A vehicle's 24 kg battery is pushed in by hand through a hatch and must find its two slides without being aimed. Design the lead-in.

1. Datum: the top of the 8 mm steel floor plate, the middle of the battery, and the slides' outer ends.
2. The battery is 230 mm wide, with a 3 mm chamfer round its leading end. The slides hold it 5 mm above the plate with 1 mm of play a side.
3. It comes in over a sill 4 mm above the plate, and its nose may droop. It may be up to 8 mm off to either side.
4. Door catches stand 39.5 mm outward of the slides' ends. The heads of their inner screws lie 118.5 to 125.5 mm off the middle, and rise 6 mm above the plate. The plate has cable openings from 135 mm off the middle.
5. The battery must slide over it without scraping its paint.
6. One is needed per vehicle, 100 a year.

The nose must be lifted and centred in less than 40 mm, so one piece does both. A ramp 270 mm wide climbs from 1 to 5 mm above the plate over 35 mm, about 6.5 degrees, then runs level for 3 mm to meet the slides.

Two walls beside it rise 20 mm above the plate. They are 252 mm apart at the entry and close to 232 mm, the slides' own spacing. That catches a battery up to 11 mm off centre. The entry corners are rounded.

With the catches where the brief has them, a battery 8 mm off doesn't get that far freely. Its side is 123 mm from the middle, and the catches' inner screw heads start at 118.5 mm and stand 2 mm above the sill, so they scrape its underside or stop a drooping nose. No wall of the guide can reach out past them, so the floor plate's designer is asked to move both catches and their tapped holes 8 mm sideways, away from the middle. There they clear the plate's cable openings and still meet the door. The heads then start at 126.5 mm, 3.5 mm clear of that battery and just outside the guide's entry, which is 126 mm from the middle. The guide is drawn for catches that stand there.

PA12 slides on paint without scratching it. Printing from powder suits 100 a year: there is no tool to pay for, and ramp and walls come out together. Folded steel would need several bends and a lining.

The walls thicken inward to 19 mm, which leaves room for one 4.5 mm hole through each, for M4 screws into the plate.

The model, in FreeCAD:

```python
"""Battery guide. x = 0 is the battery's middle, z = 192 the top of the floor plate, and y = -390 the slides' outer ends; -y is outward."""

import FreeCAD as App
import Part
from FreeCAD import Vector

SEAM = 0.5
PLATE_Z = 184
PLATE_T = 8
PLATE_TOP = PLATE_Z + PLATE_T
BATTERY = (230, 380, 165)
BATTERY_REAR = 12
BATTERY_TAB = (22, 3)
SLIDE_T = 5
BATTERY_Z = PLATE_TOP + SLIDE_T
SLIDE_L = BATTERY[1] + BATTERY_TAB[0]
RAMP_L, RAMP_FLARE, RAMP_H, RAMP_HALF, BATTERY_PLAY = 38, 10, 20, 135, 1
CLEAR = {2.5: 2.9, 3: 3.4, 4: 4.5, 5: 5.5, 6: 6.6, 8: 9, 10: 11}
BOTH = (1, -1)


def prism(points, way):
    """A closed outline of 3D points, extruded along way."""
    return Part.Face(Part.makePolygon(points + points[:1])).extrude(way)


RAMP_END = BATTERY_REAR - SLIDE_L - SEAM
RAMP_BOLTS = [(s * (RAMP_HALF - 8), RAMP_END - 9) for s in BOTH]


def make_battery_guide():
    """A ramp between two flared walls: it takes the pack's nose from the sill and leads it onto the slides."""
    wall, start, straight = BATTERY[0] / 2 + BATTERY_PLAY, RAMP_END - RAMP_L, RAMP_END - 3
    profile = [(start, PLATE_TOP), (RAMP_END, PLATE_TOP), (RAMP_END, BATTERY_Z), (straight, BATTERY_Z), (start, PLATE_TOP + 1)]
    ramp = prism([Vector(-RAMP_HALF, y, z) for y, z in profile], Vector(2 * RAMP_HALF, 0, 0))

    outline = [(wall + RAMP_FLARE, start), (RAMP_HALF, start), (RAMP_HALF, RAMP_END), (wall, RAMP_END), (wall, straight)]
    horn = prism([Vector(x, y, PLATE_TOP) for x, y in outline], Vector(0, 0, RAMP_H))
    nose = Vector(wall + RAMP_FLARE, start, PLATE_TOP + RAMP_H / 2)
    horn = horn.makeFillet(2, [e for e in horn.Edges if e.CenterOfMass.distanceToPoint(nose) < 0.01])

    part = ramp.multiFuse([horn, horn.mirror(Vector(0, 0, 0), Vector(1, 0, 0))]).removeSplitter()
    for x, y in RAMP_BOLTS:
        part = part.cut(Part.makeCylinder(CLEAR[4] / 2, RAMP_H, Vector(x, y, PLATE_TOP)))
    return part.removeSplitter()


result = make_battery_guide()
Part.show(result)
```
